This is the inboard end of a folding drone arm, 8,000 a year. Datum is the hinge axis at mid-height: u runs out along the arm, v towards the side it folds to.

- Hinge: 10 mm pin in two bushes, 12 mm outside, with 1 mm flanges, between fork cheeks 62.2 mm apart.
- Arm: carbon tube, 50 mm outside, axis at v = -15, starting at u = 16. An insulating glass ply covers its ends. It mustn't turn.
- Stop: screw tip at (46, -46.5).
- Latch: a lever pivots at (78, -62). Its 6 mm cross pin ends at (98, -55), must pull the arm on to the stop and stay there under load. A sprung bolt then hooks 3 mm under a ledge at (112, -50).
- A flat sensor, one M3 screw, watches the pin from v = -46, u = 83.

A 12 mm hose and several leads pass inside. The rotor lifts 333 N at u = 670, and 34 N m tries to fold the arm. Expect spray.

Hinge, tube clamp, stop and latch face all have to keep their places relative to each other, so I make them one piece. At 8,000 a year it is die-cast in A380, with the seats machined.

The tube sits in a bore 89 mm long. A 4 mm slit, top and bottom, lets four M4 screws close the clamp, and an M5 screw through the tube's wall stops it turning. Where the tube starts, the wall is 4.5 mm: 333 N × 654 mm / 9,760 mm³ = 22 MPa.

The bushes sit in a column, 23 mm across, that ties top and bottom together. Since the hinge lies 15 mm off the tube's axis, about 25 mm stays free beside the column for the hose and leads.

The 34 N m puts about 380 N on the latch pin. Its crook leans 5° past centre, so that load draws the pin in. Crook and bush seats are cut in one set-up, which keeps their distance true. Paint protects it from spray, and the tube's glass ply keeps the carbon from corroding the machined bore.

The model, in build123d:

```python
"""Arm socket."""

from math import acos, atan2, cos, degrees, radians, tan
from build123d import *

CAST_STOCK = 0.5
ARM_OFFSET = 15
BUSH_D = 12
FORK_HIGH = 40
TUBE_D = 50
TUBE_START = 16
TUBE_PIN_U = 72
SOCKET_R, SOCKET_COLLAR, SOCKET_SLEEVE, SOCKET_END, SOCKET_HIGH = 29.5, 31, 27.8, 105, 30
SOCKET_EAR, SOCKET_EAR_W, SOCKET_EAR_HIGH, SOCKET_SCREWS, SOCKET_SCREW_Z = (63, 89), 9, 39, (69, 83), 33.5
LATCH_AT = (78, -62)
CAM_PIN_AT = (20, 7)
LATCH_D = 6
OPEN_STOP = (46, -46.5)  # the tip of the set screw that takes up the latch's play
OVER_CENTRE, CAM_HALF, CAM_LAND, CAM_NOSE, SENSOR_PAD, SENSOR_WAY_D = 5, 6, 1, 4, -46.2, 5
KEEPER = (34, 12)
X, Y, Z = Vector(1, 0, 0), Vector(0, 1, 0), Vector(0, 0, 1)
CUT = Mode.SUBTRACT
SIDES = (1, -1)
PITCH = {3: 0.5, 4: 0.7, 5: 0.8, 6: 1, 8: 1.25}


def slope(angle):
    return tan(radians(angle))


def spot(place, *point):
    return (place * Pos(*point)).position


def way(place, *direction):
    return (spot(place, *direction) - place.position).normalized()


def rect(x0, x1, y0, y1, r=0):
    return [(x0, y0, r), (x1, y0, r), (x1, y1, r), (x0, y1, r)]


def centred(w, h, r=0):
    return rect(-w / 2, w / 2, -h / 2, h / 2, r)


def outline(points, inset=0):
    """The sketch of a polygon of (x, y) or (x, y, corner radius), moved inward by inset."""
    if sum(a[0] * b[1] - a[1] * b[0] for a, b in zip(points, [*points[1:], points[0]])) < 0:
        points = points[::-1]
    corners = []
    for k, point in enumerate(points):
        before, here, after = (Vector(*points[(k + i) % len(points)][:2]) for i in (-1, 0, 1))
        a, b = (here - before).normalized(), (after - here).normalized()
        here += Z.cross(a + b) * (inset / (1 + a.dot(b)))
        if len(point) < 3 or not point[2]:
            corners.append([here])
            continue
        r = max(point[2] - inset * (1 if a.cross(b).Z > 0 else -1), 0.5)
        half = acos(a.dot(b)) / 2
        corners.append([here - a * r * tan(half), here + (b - a).normalized() * (r / cos(half) - r), here + b * r * tan(half)])
    edges = []
    for corner, following in zip(corners, [*corners[1:], corners[0]]):
        if len(corner) == 3:
            edges.append(Edge.make_three_point_arc(*corner))
        if (following[0] - corner[-1]).length > 1e-6:
            edges.append(Edge.make_line(corner[-1], following[0]))
    return Face(Wire(edges))


def pad(points, z0, z1, draft=0, plane=Plane.XY, mode=Mode.ADD, inset=0):
    """Extrudes an outline from z0 to z1 of the plane; with draft it narrows towards z1."""
    sign = 1 if z1 > z0 else -1
    sketch = outline([(p[0], sign * p[1], *p[2:]) for p in points], inset)
    solid = extrude(sketch, abs(z1 - z0), taper=draft, mode=Mode.PRIVATE)
    add(solid.moved(plane.location * Pos(0, 0, z0) * Rot(90 - 90 * sign, 0, 0)), mode=mode)


def twin_pad(points, half, draft, plane=Plane.XY):
    """A pad to both sides of a parting plane."""
    for side in SIDES:
        pad(points, 0, side * half, draft, plane)


def turned(profile, plane=Plane.XY, mode=Mode.ADD):
    """Revolves a profile of (radius, height) about the plane's normal."""
    add(revolve(Plane.XZ * outline(profile), Axis.Z, mode=Mode.PRIVATE).moved(plane.location), mode=mode)


def boss(d, z0, z1, draft=0, at=(0, 0), plane=Plane.XY, mode=Mode.ADD):
    """A round pad, d across at z0."""
    tip = d / 2 - abs(z1 - z0) * slope(draft)
    turned([(0, z0), (d / 2, z0), (tip, z1), (0, z1)], Plane(plane.location * Pos(*at)), mode)


def hole(at, along, d, depth, **more):
    """A drilled hole; depth runs to the drill's tip."""
    return dict(at=Vector(at), along=Vector(along), d=d, depth=depth, **more)


def tapped(at, along, size, length):
    return hole(at, along, round(size - PITCH[size] + 0.01, 1), length + 2 * PITCH[size] + 0.3 * size, tap=size, tap_depth=length)


def drill(holes):
    for h in holes:
        r, plane = h.get("ream", h["d"]) / 2, Plane(h["at"], z_dir=h["along"])
        mouth = [(h["tap"] / 2, -1), (h["tap"] / 2, h["tap_depth"]), (r, h["tap_depth"])] if "tap" in h else [(r, -1)]
        turned([(0, -1), *mouth, (r, h["depth"] - 0.6 * r), (0, h["depth"])], plane, CUT)
        if "countersink" in h:
            boss(h["countersink"], 0, r / 2, 45, plane=plane, mode=CUT)


TUBE_AXIS = Plane((0, -ARM_OFFSET, 0), Y, X)
LATCH = Pos(*LATCH_AT)
CAM = LATCH * Pos(*CAM_PIN_AT) * Rot(0, 0, degrees(atan2(CAM_PIN_AT[1], CAM_PIN_AT[0])) + OVER_CENTRE)
CROOK_FAR, CAM_FOOT = LATCH_D / 2 + 1, -CAM_LAND - CAM_NOSE
LOCK_SENSOR = Pos(83, SENSOR_PAD) * Rot(-1, 0, 0) * Pos(0, 0, CAM_HALF + 4.5) * Plane.XZ.location
SOCKET_HOLES = [h for u in SOCKET_SCREWS for up in SIDES for h in (
    hole((u, SOCKET_EAR_W - ARM_OFFSET, up * SOCKET_SCREW_Z), -Y, 4.5, SOCKET_EAR_W + 0.5),
    tapped((u, -SOCKET_EAR_W - ARM_OFFSET, up * SOCKET_SCREW_Z), Y, 4, SOCKET_EAR_W))]
SOCKET_HOLES += [tapped((TUBE_PIN_U, SOCKET_COLLAR - ARM_OFFSET), -Y, 5, SOCKET_COLLAR - TUBE_D / 2 + 2),
                 hole((TUBE_PIN_U, -SOCKET_COLLAR - ARM_OFFSET), Y, SENSOR_WAY_D, 9), tapped(LOCK_SENSOR.position, way(LOCK_SENSOR, -Z), 3, 9)]


def cam_block():
    """The cam, whose face leans past centre so that the arm's load draws the pin into the crook, and the bolt's keeper."""
    r, stock, (u, v) = LATCH_D / 2 - CAST_STOCK, CAST_STOCK, KEEPER
    crook = [(-13, CAM_FOOT - stock, 2), (-r, CAM_FOOT - stock, CAM_NOSE + stock), (-r, r, r), (CROOK_FAR - stock, r, r), (CROOK_FAR - stock, -1.3, 1)]
    keeper = [(u, v - 4.7, 1.5), (u, v), (u - 4, v, 0.5), (u - 4, 17.5), (22.5, 25), (0, 25), (0, 15)]
    twin_pad([(*tuple(spot(place, *p[:2]))[:2], *p[2:]) for place, points in ((CAM, crook), (LATCH, keeper)) for p in points], CAM_HALF, 1)
    for up in SIDES:
        pad([(9.3, 4.5, 0.8), (12, 4.5, 0.8), (12, 11, 1), (16, 14, 1), (25, 14, 1.5), (25, 18, 1.5), (12.5, 18, 1), (12.5, 15.5, 0.5), (5.5, 15.5, 1.5)], up * CAM_HALF, up * 2, 2, Plane(LATCH), CUT)


def socket_slit(mode=Mode.ADD):
    pad(centred(4, 90), SOCKET_END, 45, 0.8, TUBE_AXIS, mode)


machined = True

r = TUBE_D / 2
with BuildPart() as socket:
    turned([(0, 0), (SOCKET_R - 1.5, 0), (SOCKET_R, TUBE_START), (SOCKET_R, SOCKET_EAR[0] - 1), (SOCKET_COLLAR, SOCKET_EAR[0] - 0.5),
            (SOCKET_COLLAR, SOCKET_EAR[1] + 0.5), (SOCKET_SLEEVE, SOCKET_EAR[1] + 1), (SOCKET_SLEEVE, SOCKET_END), (0, SOCKET_END)], TUBE_AXIS)
    ear = SOCKET_EAR_W + (SOCKET_SCREW_Z - 3.5) * slope(1)
    twin_pad(rect(*SOCKET_EAR, -ARM_OFFSET - ear, -ARM_OFFSET + ear, 2.5), SOCKET_EAR_HIGH, 1)
    twin_pad(rect(OPEN_STOP[0] - 7, OPEN_STOP[0] + 7, OPEN_STOP[1], -41, 1.5), 5, 1)  # the open stop
    twin_pad(rect(77, 89, SENSOR_PAD, -34, 1.5), CAM_HALF + 9, 1)  # the lock sensor's seat
    cam_block()
    turned([(0, -1), (22, -1), (22.4, TUBE_START + CAST_STOCK), (r - 1.6, TUBE_START + CAST_STOCK), (r - 0.3, SOCKET_END + 1), (0, SOCKET_END + 1)], TUBE_AXIS, CUT)
    socket_slit(CUT)
    for up in SIDES:
        boss(23, 0, up * (SOCKET_HIGH + CAST_STOCK), 1.5)
    for up in SIDES:
        boss(BUSH_D - 0.6, up * (SOCKET_HIGH + CAST_STOCK), 0, 1.2, mode=CUT)
    if machined:
        turned([(0, TUBE_START), (r, TUBE_START), (r, SOCKET_END - 0.4), (r + 0.4, SOCKET_END), (0, SOCKET_END)], TUBE_AXIS, CUT)
        for up in SIDES:
            boss(24, up * SOCKET_HIGH, up * (SOCKET_HIGH + 1), mode=CUT)
        boss(BUSH_D, -FORK_HIGH, FORK_HIGH, mode=CUT)
        pin = LATCH_D / 2
        pad([(CROOK_FAR, -12), (CROOK_FAR, pin, pin), (-pin, pin, pin), (-pin, CAM_FOOT, CAM_NOSE), (-16, CAM_FOOT), (-16, -12)],
            -CAM_HALF, CAM_HALF, plane=Plane(CAM), mode=CUT)
        drill(SOCKET_HOLES)

result = socket.part
```
